- The visible front of a bench drawer, and the place where the hand pulls it. 2,700 a year.
- The fronts and rails around it leave an opening of 470 x 137 mm; the gaps should be about 3 mm.
- Gloved fingers need 18 mm of room. Nothing may stand proud of the face or cut the hand.
- It joins a steel tray 420.8 mm wide. From the face and the front's lower edge, the tray's front wall stands 23 mm back, and its underside is 8.2 mm up. The wall is 103 mm high.
- The tray's bottom has two 4.3 mm holes, 150 mm to each side of the middle and 35 mm behind the face.
- Drawer and contents weigh about 24 kg.

With nothing allowed to stand proud, the pull has to go inward. One sheet of 1.2 mm DC01 steel, 464 mm wide and 131 mm high, makes face and pull with six bends.

The face rises 79 mm, slopes back into a recess, goes up again and returns forward as a 22 mm lip. That leaves 20.6 mm for fingers behind the lip, whose lower corners are rounded to 18 mm. Left square, the lip's cut edge could cut the hand that pulls on it, so it and the front's ends are rounded to 0.3 mm on both sides before bending.

The recess's back wall laps the tray by about 15 mm, and a lower flange reaches 20 mm under it. Both laps are spot welded, so the pull goes into the tray at two heights. Two holes pin the pieces together for welding.

Laser, edge-rounding machine and press brake suit 2,700 a year without a press tool; the lip needs a gooseneck punch. The finish is red powder. The rounded lower bend leaves a gap of 4.1 mm under the front, a little wide.

The model, in FreeCAD:

```python
"""Drawer front. Its face lies on y = 0 and its lower edge on z = 0."""

import FreeCAD as App
import Part
from FreeCAD import Vector

T = 1.2  # body, fronts and door
FLANGE = 20  # usual flange
FRONT_W, FRONT_H, GAP = 464, 131, 3
FRONT_D = 23  # from the face to the back of the finger recess
LIP_H, LIP_R = 22, 18  # the pull's lip and its lower corners
EDGE_R = 0.3  # on both sides of the cut edges that a hand meets, rounded before bending
RECESS_H, SLOPE_H = 36, 16  # the recess's back wall, and the slope under it
BAY = FRONT_W + GAP
CLEAR_W = BAY - FLANGE  # between the faces that carry a pair of slides
SLIDE_DEEP = 12.7
SLIDE_ROOM = 0.4  # a side: the powder takes 0.16, and a slide floats by 0.5
RIVET_HOLE = 4.3
TRAY_W = CLEAR_W - 2 * (SLIDE_DEEP + SLIDE_ROOM)
TRAY_LIFT = 7  # over the front's lower edge, so that a loaded bottom sags clear of what is under it
FRONT_LAP = 20  # the front's lower flange reaches under the tray
JIG_X, JIG_BACK = 150, 12  # two holes through lap and tray pin the front for welding


def folded(points, t):
    """Section of a folded sheet: one face runs through the points, and the metal lies to their left."""
    p = [Vector(0, y, z) for y, z in points]
    lefts = [Vector(1, 0, 0).cross(b - a).normalize() for a, b in zip(p, p[1:])]
    edges = []
    for h in (0, t):  # the two faces of the sheet
        start = p[0] + lefts[0] * h
        for a, m, n in zip(p[1:], lefts, lefts[1:]):
            d = 2 * t if m.cross(n).x > 0 else -t  # from the first face to the bend's axis
            axis = a + (m + n) * (d / (1 + m.dot(n)))
            bend = [axis - v * (d - h) for v in (m, (m + n).normalize(), n)]
            edges += [Part.LineSegment(start, bend[0]).toShape(), Part.Arc(*bend).toShape()]
            start = bend[2]
        edges.append(Part.LineSegment(start, p[-1] + lefts[-1] * h).toShape())
    for a, m in ((p[0], lefts[0]), (p[-1], lefts[-1])):
        edges.append(Part.LineSegment(a, a + m * t).toShape())
    return Part.Face(Part.Wire(Part.sortEdges(edges)[0]))


crease = FRONT_H - RECESS_H
back = FRONT_D - T
flange = [(0, 0), (FRONT_D - 5, TRAY_LIFT), (FRONT_D + FRONT_LAP, TRAY_LIFT)]  # rises to the tray's bottom
section = folded(
    [(T, FRONT_H - LIP_H), (T, FRONT_H - T), (back, FRONT_H - T), (back, crease), (0, crease - SLOPE_H), *flange], T
)
section.translate(Vector(-FRONT_W / 2, 0, 0))
front = section.extrude(Vector(FRONT_W, 0, 0))


def lip_edges(shape, x):
    """Edges along the bottom of the lip whose middle is x away from the front's middle."""
    middles = [(e, e.CenterOfMass) for e in shape.Edges]
    return [e for e, c in middles if abs(c.z - (FRONT_H - LIP_H)) < 0.001 and abs(abs(c.x) - x) < 0.001]


front = front.makeFillet(LIP_R, lip_edges(front, FRONT_W / 2))
front = front.makeFillet(EDGE_R, lip_edges(front, 0))  # runs on from the lip along the front's ends

# the lap is narrower than the tray
notch_w = FRONT_W - TRAY_W + 4 * T
notches = [
    Part.makeBox(
        notch_w, 2 * FRONT_LAP, 4 * T, Vector(s * FRONT_W / 2 - notch_w / 2, FRONT_D, TRAY_LIFT - 2 * T)
    )
    for s in (-1, 1)
]
jig_holes = [
    Part.makeCylinder(RIVET_HOLE / 2, FRONT_H, Vector(s * JIG_X, FRONT_D + JIG_BACK, 0)) for s in (-1, 1)
]

result = front.cut(notches + jig_holes)
Part.show(result)
```
